- Holds round shanks of 4 to 25 mm on the turning head of a grinding fixture. Each must come to the head's axis.
- Head: channel 40 mm wide, 4 mm deep. The part slides along it without shake.
- Lock: M8 × 40 cap screw from the front, 14.5 to 39.5 mm below the head's axis as the part slides. Datum: this screw's axis. Its nut lies 0 to 12.5 mm behind the channel floor; 18 mm is free there.
- The nut's heel, 31.6 mm wide, presses on the part's back 11 mm below the screw.
- Clamp ring: lugs 5.6 mm high, 11 mm thick, 33 mm apart, pulling up with 750 N each. Its 10 mm pad, chamfered 1 mm at its lower edge, presses 12 to 32 mm above the lugs' upper faces.
- Dressing arm: two M6 screws in front, 12.5 mm above datum, ±10 mm.
- Grinding force 100 N; coolant, grit.
- 1,000 a year.

A 90° V takes every diameter without loose parts. Its apex lies 17.5 mm above the lock screw, so shank axes stand 20.3 to 35.2 mm above the screw, inside its 14.5 to 39.5 mm range.

The block is O1, milled, hardened and ground to its own head, 0.008 mm under the measured channel: 39.992 mm for a channel of 40.000 mm. The V is 14 mm deep; a 25 mm shank touches it 8.8 mm up. A 2 mm relief at the root lets the grinding wheel run out, and a 4 mm shank still seats 0.4 mm outside it.

A shank's top moves 25 mm over the range, but the pad only 20. So each side has two grooves for the lugs, 12.5 mm apart, 6 mm wide and 4 mm deep, open in front and round at the end as the cutter leaves them.

The screw's head bears 19.5 mm deep, out of the way, and its tip ends 17 mm behind the back.

The part in CadQuery (millimetres):

```python
"""V-block. Origin: the V's apex at the front face, 17.5 mm above the lock screw's axis; +y is up, +z runs to the back."""

from math import sqrt
import cadquery as cq

EDGE = 0.5  # usual chamfer
GUIDE_PLAY = 0.008
CLEAR = {3: 3.4, 4: 4.5, 5: 5.5, 6: 6.6, 8: 9}  # by thread size
COUNTERBORE = {3: 6, 5: 9.5, 6: 11, 8: 15}
PITCH = {3: 0.5, 4: 0.7, 5: 0.8, 6: 1, 8: 1.25, 30: 1.5}
CORE = {3: 2.5, 4: 3.3, 5: 4.2, 6: 5, 8: 6.8}
MOUTH = 0.8  # chamfer of tapped holes in sight
BLOCK_W, BLOCK_H, BLOCK_L, BLOCK_EDGE, V_DEPTH, V_RELIEF = 40, 45, 42.5, 0.8, 14, 2
RAIL_W, RAIL_DEPTH, RAIL_L, RAILS = 6, 4, 37, (1.5, -11)
LOCK_M, LOCK_Y, LOCK_SINK = 8, -17.5, 19.5  # screw and depth
ARM_M, ARM_TAP, ARM_HOLES = 6, 12, [(x, -5) for x in (-10, 10)]  # for a dressing arm


def tapped(m, depth, mouth):
    """A blind thread up +z with a chamfered mouth, over its deeper core hole."""
    core, core_depth = CORE[m], depth + 2 * PITCH[m]
    return (
        cq.Workplane("XZ")
        .polyline([
            (0, 0),
            (m / 2 + mouth, 0),
            (m / 2, mouth),
            (m / 2, depth),
            (core / 2, depth),
            (core / 2, core_depth),
            (0, core_depth + 0.18 * core),
        ])
        .close()
        .revolve(360, (0, 0, 0), (0, 1, 0))
    )


arm_thread = tapped(ARM_M, ARM_TAP, MOUTH)

# a groove for the ring, with its chamfer
rail_edge = (
    cq.Workplane("XY", origin=(0, 0, -EDGE))
    .slot2D(2 * (RAIL_L + EDGE), RAIL_W + 2 * EDGE)
    .extrude(2 * EDGE)
    .faces(">Z")
    .chamfer(EDGE)
)
rail = cq.Workplane("XY").slot2D(2 * RAIL_L, RAIL_W).extrude(RAIL_DEPTH).union(rail_edge)

block = (
    cq.Workplane("XY", origin=(0, V_DEPTH - BLOCK_H / 2, 0))
    .box(BLOCK_W - GUIDE_PLAY, BLOCK_H, BLOCK_L, centered=(True, True, False))
    .edges("|Z")
    .chamfer(EDGE)
    .faces("<Z")
    .edges()
    .chamfer(BLOCK_EDGE)
    .faces(">Z")
    .edges()
    .chamfer(EDGE)
)

vee = (
    cq.Workplane("XY")
    .polyline([(0, 0), (V_DEPTH, V_DEPTH), (-V_DEPTH, V_DEPTH)])
    .close()
    .extrude(BLOCK_L)
)
relief = cq.Workplane("XY").rect(V_RELIEF, V_RELIEF).extrude(BLOCK_L)  # run-out for the grinding wheel
block = block.cut(vee.union(relief))

# chamfer of the V's front edges
front_y = BLOCK_W / 2 - BLOCK_EDGE * sqrt(2)
back = front_y - BLOCK_EDGE
vee_edge = (
    cq.Workplane("XY")
    .polyline([(0, -BLOCK_EDGE * sqrt(2)), (BLOCK_W / 2, front_y), (-BLOCK_W / 2, front_y)])
    .close()
    .workplane(offset=BLOCK_EDGE)
    .polyline([(0, 0), (back, back), (-back, back)])
    .close()
    .loft(ruled=True)
)
block = block.cut(vee_edge)

for side in (-1, 1):
    for y in RAILS:
        block = block.cut(
            rail.rotate((0, 0, 0), (0, 1, 0), -90 * side).translate((side * BLOCK_W / 2, y, 0))
        )

front = cq.Workplane(cq.Plane(origin=(0, 0, 0), xDir=(-1, 0, 0), normal=(0, 0, -1)))
block = (
    block.copyWorkplane(front)
    .pushPoints([(0, LOCK_Y)])
    .cboreHole(CLEAR[LOCK_M], COUNTERBORE[LOCK_M], LOCK_SINK)
    .copyWorkplane(front)
    .pushPoints([(0, LOCK_Y)])
    .cskHole(CLEAR[LOCK_M], COUNTERBORE[LOCK_M] + 2 * EDGE, 90)
)

for x, y in ARM_HOLES:
    block = block.cut(arm_thread.translate((x, y, 0)))

result = block
```
